- What it is: the side skin of a drone's cargo box, closing a large window in a nylon frame.
- Outer shape: vertical, 110 mm from the box's middle plane, down to 123 mm below the top; then curving inward at 120 mm radius. It must lie flush with the frame.
- Window: 342 mm long, from 18 mm below the top to 44° round the curve. The frame is 3 mm thick and can be recessed by up to 2 mm around the window, over a border about 6 mm wide.
- Load: the box's floor hangs partly from this skin; up to 90 N per side.
- Environment: sun, rain and knocks from the crew.
- Mass matters more than anything else here.
- Quantity: 80 a year.

The skin curves in one direction only, so it can start as flat sheet: cut by laser, then bent hot over a form. That needs no mould. ASA stands sun and rain and bends cleanly when warm.

At 1.5 mm thick it takes half of the frame's wall and leaves the other half as a ledge. The piece is 354 mm long and runs from 12 mm below the top to 47° round the curve, so it laps the window by 6 mm on every side for the glue. Its mass is about 120 g.

The curve puts the lower edge 38 mm inside the upper one. If the frame's ends took nothing, 90 N × 38 mm over a section modulus of 133 mm³ would give 26 MPa. ASA bears about 45, and the end frames take a share.

The model, in FreeCAD:

```python
"""Box panel."""

import math
import FreeCAD as App
import Part
from FreeCAD import Vector

BOX_Y = 110
BOX_R, BOX_KNEE = 120, 123  # the sides curve in below the knee
PANEL_X = 177
PANEL_TOP = 12
PANEL_TURN = 47
PANEL_T = 1.5


def polar(r, angle, side=0):
    """The point r along the given direction and side to its left."""
    c, s = math.cos(math.radians(angle)), math.sin(math.radians(angle))
    return r * c - side * s, r * s + side * c


def side_strip(side, outer, inner, less=0, top=PANEL_TOP, turn=PANEL_TURN):
    """A strip of the box's curved side between two insets, from top to turn degrees past the knee, shortened at both edges by less."""
    turn -= math.degrees(less / BOX_R)
    curves = []
    ends = []
    for inset in (outer, inner):
        arc = [Vector(0, side * (BOX_Y - BOX_R + u), v - BOX_KNEE) for u, v in (polar(BOX_R - inset, -a) for a in (0, turn / 2, turn))]
        ends.append((Vector(0, arc[0].y, -top - less), arc[-1]))
        curves.append([Part.LineSegment(ends[-1][0], arc[0]).toShape(), Part.Arc(*arc).toShape()])
    upper, lower = [Part.LineSegment(a, b).toShape() for a, b in zip(*ends)]
    return Part.Face(Part.Wire(curves[0] + [lower] + curves[1][::-1] + [upper]))


strip = side_strip(-1, 0, PANEL_T).translated(Vector(-PANEL_X, 0, 0))
result = strip.extrude(Vector(2 * PANEL_X, 0, 0))
Part.show(result)
```
